The lid closes a drone's battery pack for good and hangs the pack under the airframe. Millimetres; x aft, z up.
- Case: ABS, about 33.5 wide inside, x -26.9 to 75.8, with support ribs at z 16.2. Its front wall is notched above two sockets: 11.2 wide at y -6.5, top of socket z 16.2; 9.3 wide at y 6.5, top z 14.2. Its side walls are open at x 16.1 to 25.7 for fingers.
- Cell: a soft lithium pouch, 26 wide, x -7.5 to 60.5, top z 13.9. A clear film, 26 wide and 0.5 thick, is glued under the lid from x -20.7 to 60.5 to shield it.
- Airframe: a plate from z 17.3 to 18.3, with four windows 8.1 × 5.4 starting at x -3.1 and 39.9, y ±9. Two fixed teeth face forward at x 25.45, from y ±15.9 outward. They stand in openings through the plate, x 21.95 to 31.75, y ±14.2 to ±16.8. Above the plate, stay below z 21.
- The pack goes on upward, then 6 forward. It comes off by hand, without tools.
- Pack 54 g, centred near x 24; parcel shock 50 g: 26.5 N in any direction.
- A charge lamp at (-19.2, -5.2) must show.
- 100,000 a year.

Hanging, locking and closing all fall to this piece, so I mould it in one. ABS welds to the ABS case.

The plate is 1 mm thick. Four hooks, 5 mm wide with 4 mm toes, rise through the windows and slide over the airframe's plate. The pack's centre lies nearer the rear pair. Even with the load at the toes' tips, x -7 and 36, that pair takes 26.5 × 31 / 43 = 19.1 N, or 9.6 N a hook, which makes about 24 MPa at the toe's root; ABS bears about 40. Windows under the toes let the mould form them without slides. They open over the cell, so the film under the lid must cover them before the lid is welded in.

Two spring arms, 18.3 mm long, 2.2 mm thick and 3 mm deep, carry barbs that overlap the teeth by 0.7 mm and take 13 N each in an aft shock. Pressing the ribbed grip 13.8 mm from the root frees a barb at about 3 N, with under 1% strain. A 1.1 mm slot beside each arm limits its travel.

Two tongues at the front shut the notches over the sockets, and a 2 mm hole shows the charge lamp.

The model, in build123d:

```python
"""Battery lid. Welded into the case. It carries the four hooks and, on two spring arms, the ribbed grips with their barbs, which let go at 3 N each."""

import math
from functools import cache
from build123d import *

SEAM = 23                       # upper shell on lower frame, outside
KEEL = 17.3                     # underside of the lower frame
WALL = 1.1
FLOOR = KEEL + 1
DRAFT = 1
GAP = 0.1                       # between mouldings that must not bear on each other
FIRST_STATION, STATION = -91, 13
BELLY = [(13.6, 12), (16.0, 12), (18.2, 12), (18.5, 10.5), (18.4, 5), (18.4, 1), (18.4, 0), (18.4, 0), (18.4, 0), (18.4, 0),
         (18.4, 0), (18.4, 0), (17.8, 0.3), (15.2, 1.5), (12.0, 4)]
BILGE = (5.8, 6.6)              # the belly's bevel: across, high
TAIL_ABOVE = [(SEAM, 77.8, 13.6), (34, 76.7, 13.4), (35.8, 75.9, 13), (44, 69.4, 9)]
TAIL_BELOW = [(-1, 65, 8), (4, 71.6, 10.5), (10, 75.2, 12.4), (16.5, 77, 13.2), (SEAM, 77.8, 13.6)]
TAIL_BULGE = 2.2
PACK_FRONT = -28
LID_Z = (KEEL - GAP - 1, KEEL - GAP)
HOOKS, HOOK_W, HOOK_TOE, HOOK_STEM = [(x, y) for x in (-3, 40) for y in (-9, 9)], 5, 4, 1.6
HOOK_LEAD = 0.7
LATCH_ROOT, LATCH_END, LATCH_Y, LATCH_DEPTH = 7, 25.3, (14.3, 16.6), 3
LATCH_BARB, BARB_W, LATCH_TRAVEL = 0.7, 1.2, 1.1
GRIP_LENGTH, GRIP_FOOT, GRIP_RIBS, GRIP_Y = 9, 11.2, 5, (15.5, 18.4)
CHARGER_Z = 10
CHARGE_LAMP = (-19.2, -5.2)
POWER_Y = -6.5
USB_Y = 6.5
CONTACT_SIZE = (11, 5.2)
BOARD_T = 1


def ease(t):
    t = min(max(t, 0), 1)
    return t * t * (3 - 2 * t)


def slab(z0, z1, x0=-120, x1=120, y0=-120, y1=120):
    return Solid.make_box(x1 - x0, y1 - y0, z1 - z0, Plane((x0, y0, z0)))


def pin(x, y, d, z0, z1, draft=DRAFT):
    """A round boss or core pin, d across at z0, that tapers toward z1."""
    plane, length = Plane((x, y, z0), z_dir=(0, 0, z1 - z0)), abs(z1 - z0)
    if not draft:
        return Solid.make_cylinder(d / 2, length, plane)
    return Solid.make_cone(d / 2, d / 2 - length * math.tan(math.radians(draft)), length, plane)


def pad(x, y, size, z0, z1, draft=DRAFT, r=0):
    """A rib, pad or pocket of that size at z0, that tapers toward z1."""
    with BuildPart() as block:
        with BuildSketch(Plane((x, y, z0))):
            RectangleRounded(*size, r) if r else Rectangle(*size)
        extrude(amount=z1 - z0, taper=draft)
    return block.part


def across(points, y0=-30, y1=30):
    """The side outline (x, z), from y0 to y1."""
    return Solid.extrude(Face(Wire.make_polygon([(x, y0, z) for x, z in points])), (0, y1 - y0, 0))


def both_sides(shape):
    return [shape, shape.mirror(Plane.XZ)]


def section(x, corners, blends, wall, side):
    """Half a fuselage outline (y, z) from the seam to the middle, set in by wall, blended at its two corners and mirrored."""
    points = [Vector(x, y, z) for y, z in corners]
    ways = [(b - a).normalized() for a, b in zip(points, points[1:])]
    inward = [Vector(0, -w.Z, w.Y) * side for w in ways]
    foot, first, second, middle = (points[0] + inward[0] * wall,
                                   *(p + (m + n) * (wall / (1 + m.dot(n))) for p, m, n in zip(points[1:3], inward, inward[1:])),
                                   points[3] - Vector(0, 0, wall * side))
    foot -= ways[0] * ((foot.Z - SEAM + side) / ways[0].Z)
    half = [(foot, first - ways[0] * blends[0]), (first - ways[0] * blends[0], first, first + ways[1] * blends[0]),
            (first + ways[1] * blends[0], second - ways[1] * blends[1]), (second - ways[1] * blends[1], second, second + ways[2] * blends[1])]
    other = [[Vector(p.X, -p.Y, p.Z) for p in reversed(run)] for run in reversed(half)]
    runs = [*half, (half[-1][-1], middle, other[0][0]), *other, (other[-1][-1], foot)]
    return Wire([Edge.make_line(*run) if len(run) == 2 else Edge.make_bezier(*run) for run in runs])


@cache
def belly(wall=0.0):
    """The fuselage below the seam, before nose and tail are shaped."""
    wires = []
    for k, (half, low) in enumerate(BELLY):
        bilge = half - 0.08 * (SEAM - low - BILGE[1])
        corners = [(half, SEAM), (bilge, low + BILGE[1]), (bilge - BILGE[0], low), (0, low)]
        wires.append(section(FIRST_STATION + k * STATION, corners, (3.4 - 0.4 * wall, 3 - 0.4 * wall), wall, -1))
    return Solid.make_loft(wires)


def tail_outline(z, x, half, wall):
    """All that lies ahead of the tail at one height: a convex face, blended into the sides."""
    tip, corner = x - wall, x - wall - TAIL_BULGE
    half -= 0.4 * wall
    blend = [(corner, half), (corner - 0.4, half + 1.2), (corner - 1.6, half + 1.9), (corner - 14, half + 8)]
    left, right = ([Vector(u, side * v, z) for u, v in blend] for side in (-1, 1))
    return Wire([Edge.make_three_point_arc(left[0], (tip, 0, z), right[0]), Edge.make_bezier(*right[:3]),
                 *Wire.make_polygon([right[2], right[3], (right[3].X, 30, z), (-100, 30, z), (-100, -30, z), (left[3].X, -30, z), left[3], left[2]], close=False).edges(),
                 Edge.make_bezier(*left[2::-1])])


@cache
def before_tail(above, wall=0.0):
    if above:
        levels = [*TAIL_ABOVE, (56, TAIL_ABOVE[-1][1] - 10, TAIL_ABOVE[-1][2] - 1)]
        return Solid.make_loft([tail_outline(z - 0.4 * wall * bool(k), x, half, wall) for k, (z, x, half) in enumerate(levels)], ruled=True)
    return Solid.make_loft([tail_outline(z, x, half, wall * (1 + 0.6 * ease(1 - z / 10))) for z, x, half in TAIL_BELOW])


def between(x0, x1, top):
    """A length of the belly up to the height top, with draft on both ends."""
    return across([(x0 + 0.4, -1), (x1 - 0.4, -1), (x1, top), (x0, top)])


CONTACT_Z = CHARGER_Z + BOARD_T           # underside of the battery's plug and socket


@cache
def pack_room(wall=WALL):
    return belly(wall) & before_tail(False, wall) & between(PACK_FRONT + wall, 90, SEAM)


SOCKET_NOTCHES = [(POWER_Y, CONTACT_SIZE[0] + 0.2, CONTACT_SIZE[1]), (USB_Y, 9.3, 3.3)]       # y, wide, high
GRIP_X = LATCH_END - GRIP_LENGTH / 2
TOE_Z = FLOOR + GAP             # underside of the battery's hooks


def toe_windows():
    """The windows under the hooks; their top gives each toe its lead-in."""
    tip, half = -HOOK_TOE - 0.3, HOOK_W / 2 + 0.2
    window = across([(tip, LID_Z[0]), (0, LID_Z[0]), (0, TOE_Z), (tip + 1.5, TOE_Z), (tip, TOE_Z + 0.5)], -half, half)
    return [Pos(x, y) * window for x, y in HOOKS]


outline = (pack_room(WALL + GAP) & slab(*LID_Z)).faces().sort_by(Axis.Z)[0]
under_arm, hook_top = LID_Z[1] - LATCH_DEPTH, TOE_Z + 0.8
with BuildPart() as lid:
    extrude(outline, amount=LID_Z[1] - LID_Z[0], dir=(0, 0, 1))
    with BuildSketch(Plane.XY.offset(LID_Z[0])):
        with Locations(((LATCH_ROOT + LATCH_END + 1) / 2, LATCH_Y[0] - LATCH_TRAVEL / 2)):
            SlotOverall(LATCH_END + 1 - LATCH_ROOT, LATCH_TRAVEL)
        with Locations((LATCH_END, LATCH_Y[0] - LATCH_TRAVEL / 2)):
            Rectangle(1, 4, align=Align.MIN)
        mirror(about=Plane.XZ)
        with Locations(CHARGE_LAMP):
            Circle(1)
    extrude(amount=LID_Z[1] - LID_Z[0], mode=Mode.SUBTRACT)
    # Tongues that shut the notches over the two sockets
    add([pad(PACK_FRONT + 0.9, y, (1.5, w - 0.2), LID_Z[1], CONTACT_Z + high, 0) for y, w, high in SOCKET_NOTCHES])
    add([pad(x + HOOK_STEM / 2, y, (HOOK_STEM, HOOK_W), LID_Z[1], hook_top, 0) for x, y in HOOKS])
    add([pad(x - HOOK_TOE / 2, y, (HOOK_TOE, HOOK_W), TOE_Z, hook_top, 0) for x, y in HOOKS])
    add([pad(x + (HOOK_STEM - HOOK_TOE) / 2, y, (HOOK_STEM + HOOK_TOE, HOOK_W), hook_top, hook_top + HOOK_LEAD, 45) for x, y in HOOKS])
    add(toe_windows(), mode=Mode.SUBTRACT)
    # Each arm is a beam that runs on under the lid ahead of its root
    add(both_sides(slab(under_arm, LID_Z[0], LATCH_ROOT - 7, LATCH_END - 0.5, LATCH_Y[0], LATCH_Y[1] - GAP)))
    grip = pad(GRIP_X, sum(GRIP_Y) / 2, (GRIP_LENGTH, GRIP_Y[1] - GRIP_Y[0]), LID_Z[0], GRIP_FOOT)
    ribs = [pin(GRIP_X + (k - (GRIP_RIBS - 1) / 2) * 1.7, GRIP_Y[1], 1.2, LID_Z[0], GRIP_FOOT) for k in range(GRIP_RIBS)]
    add(both_sides(grip.fuse(*ribs)))
    outer, inner = LATCH_Y[1], LATCH_Y[1] - BARB_W
    barb = Face(Wire.make_polygon([(x, y, LID_Z[1]) for x, y in ((LATCH_END - 3, inner), (LATCH_END, inner), (LATCH_END, outer),
                                                                (LATCH_END - 1.4, outer), (LATCH_END - 3, outer - LATCH_BARB - 2 * GAP))]))
    add(both_sides(Solid.extrude(barb, (0, 0, FLOOR - LID_Z[1]))))

result = lid.part
```
